The hollow arm of an industrial robot has a round opening through which fitters reach the screws of its shoulder joint. Design what closes it.
- The opening is 272 mm across, in a flat machined ring of 316 mm outside diameter.
- About midway between two of the ring's threads, a 60 mm spot face for a pin with a 50 mm head cuts 3 mm into the ring's outer edge. Its centre is 185 mm from the opening's, and the pin is drawn out past the cover.
- The ring has four M6 threads, 11 mm deep, on a 294 mm circle, at 45° to the arm's length.
- The room behind is dry: keep out hands and dirt. No seal against oil or pressure is needed.
- Someone may lean on it with 200 N; it must not dent or touch anything behind, where 20 mm are free.
- It comes off only for service, with hand tools.
- Workshop air with oil mist, 10 to 55 °C.
- 300 a year.

A flat disc is enough, since the ring is flat and nothing behind needs sealing. Laser cutting makes outline and holes in one step with no tooling, which suits 300 a year.

The disc is 314 mm across, so its edge stays 1 mm inside the ring's and doesn't catch. Only at the pin's spot face does it overhang, by up to 2 mm over a length of 20 mm; the pin's head still passes it with 3 mm to spare. Four 6.6 mm holes on the 294 mm circle take the M6 screws, with 6.7 mm of metal left outside each.

I choose 3 mm mild steel S235, painted. Supported round the 272 mm opening, it bends about 0.4 mm under 200 N in the middle, far from the 20 mm that are free. There is no rim or stiffening bead, as the plain sheet is stiff enough.

The part in CadQuery (millimetres):

```python
"""Shoulder cover."""

import cadquery as cq

CLEAR = {3: 3.4, 4: 4.5, 5: 5.5, 6: 6.6, 8: 9, 10: 11, 12: 13.5, 16: 17.5, 24: 26}
SHOULDER_OPENING = {"hole": 272, "boss": 316, "circle": 294}  # hole, outside of the ring round it, and screw circle, as diameters
COVER_THICK, COVER_SCREWS = 3, 4
opening = SHOULDER_OPENING

cover = (
    cq.Workplane("XY")
    .circle(opening["boss"] / 2 - 1)
    .polarArray(opening["circle"] / 2, 180 / COVER_SCREWS, 360, COVER_SCREWS)
    .circle(CLEAR[6] / 2)
    .extrude(COVER_THICK)
)

result = cover
```
